A black desk shows some real wood at its two drawers, as a row of level slats. This is the left-hand drawer front. Datum: centre of the drawer box on the front's inner face, x towards the desk's left end, y up.

- The opening runs from the desk's centre line at x = -295.5 to the side panel at x = 286.5, and from y = -61 to 61. Gaps of 1.5 to 3 mm are wanted all round; the right-hand front keeps 1 mm from the centre line.
- Two drawer sides, 12 thick, meet the inner face at x = ±267.6. Cam bolts with 11 mm of thread for 5 mm holes join them at y = -18 and 24.
- The drawer bottom, 4 thick and 534 wide, enters 5.5 deep at y = -32.
- A knob with a 12 mm foot and M4 thread sits mid-width in the upper half, on a flat, screwed from inside.
- The shop has no edge-banding machine.
- 3,000 a year.

Separate slats would have to be aligned and fixed one by one, so I make the front from one panel. It is dark 18 mm MDF, bought cut to size, veneered and edged in oak, because the shop can't edge board itself. It is then only routed and varnished, as trimming would take the edging off.

Five vee grooves, 4 wide and 2 deep, cut through the veneer to the dark core. A vee leaves no square edge to chip. At a pitch of 20 they leave six slats 16 wide, and the knob's foot fits on the second from the top.

The panel is 579 x 116. That gives 2 mm at the side, 1 to the centre line and 3 above and below, so it sits 5 mm off the box's centre. Bolt holes 12 deep still leave 4 mm of board under the nearest vee. The groove for the drawer bottom is 6 deep and stops short of both ends, so it doesn't show.

CAD program (OpenSCAD, mm):

```openscad
// Left front. One panel, veneered and edged with oak: the flutes between the slats cut through to the dark core.

$fn = 96;

WIDTH = 1200;
BOARD = 18;
EDGE_R = 1;
INNER_X = WIDTH / 2 - BOARD;
GAP = 2;
SLATS = 6;
SLAT_PITCH = 20;
FLUTE_W = 4;
FLUTE_DEPTH = FLUTE_W / 2;  // a vee leaves no square edge on the veneer
FRONT_W = INNER_X - 1.5 * GAP;
FRONT_H = SLATS * SLAT_PITCH - FLUTE_W;
FRONT_X = (GAP + FRONT_W) / 2;
KNOB_RISE = 1.5 * SLAT_PITCH;
RUNNER_SPACE = 12.9;  // before lacquer; the slide takes up 12.5 to 13
BOX_T = 12;
FLOOR_T = 4;
FLOOR_LEVEL = -32;
JOINT_LEVELS = [-18, 24];
// the bottoms in their grooves
GROOVE_DEPTH = 6;
GROOVE_PLAY = 0.5;
ENGAGE = 5.5;
BOX_W = INNER_X - BOARD / 2 - 2 * RUNNER_SPACE;
BOX_INSIDE = BOX_W - 2 * BOX_T;
BOX_X = (INNER_X + BOARD / 2) / 2;
FLOOR_W = BOX_INSIDE + 2 * ENGAGE;
PILOT_D = 5;
FACE_HOLE = 12;
M4_CLEAR = 4.5;
BOTH = [-1, 1];
GROOVE_W = FLOOR_T + GROOVE_PLAY;
FLUTE_LEVELS = [for (k = [1 : SLATS - 1]) (k - SLATS / 2) * SLAT_PITCH];

middle = FRONT_X - BOX_X;
eps = 0.01;

// a ball with true poles, so that the hull reaches its full thickness
module ball(r) {
    rotate_extrude()
        intersection() {
            circle(r);
            translate([0, -r]) square([r, 2 * r]);
        }
}

module panel() {
    hull()
        for (x = BOTH, y = BOTH, z = [EDGE_R, BOARD - EDGE_R])
            translate([x * (FRONT_W / 2 - EDGE_R), y * (FRONT_H / 2 - EDGE_R), z])
                ball(EDGE_R);
}

module flute() {
    rotate([90, 0, 90])
        linear_extrude(FRONT_W + 2 * eps, center = true)
            polygon([
                [-FLUTE_W / 2 - eps, -eps],
                [FLUTE_W / 2 + eps, -eps],
                [0, FLUTE_DEPTH]
            ]);
}

module groove() {
    translate([0, 0, -GROOVE_DEPTH])
        linear_extrude(GROOVE_DEPTH + eps)
            hull()
                for (s = BOTH)
                    translate([s * FLOOR_W / 2, 0]) circle(d = GROOVE_W);
}

module hole(d, depth) {
    translate([0, 0, -depth]) cylinder(d = d, h = depth + eps);
}

difference() {
    translate([middle, 0, -BOARD]) panel();

    for (y = FLUTE_LEVELS)
        translate([middle, y, -BOARD]) flute();

    translate([0, FLOOR_LEVEL, 0]) groove();

    for (s = BOTH, y = JOINT_LEVELS)
        translate([s * (BOX_W - BOX_T) / 2, y, 0]) hole(PILOT_D, FACE_HOLE);

    translate([middle, KNOB_RISE, 0]) hole(M4_CLEAR, BOARD + eps);
}
```
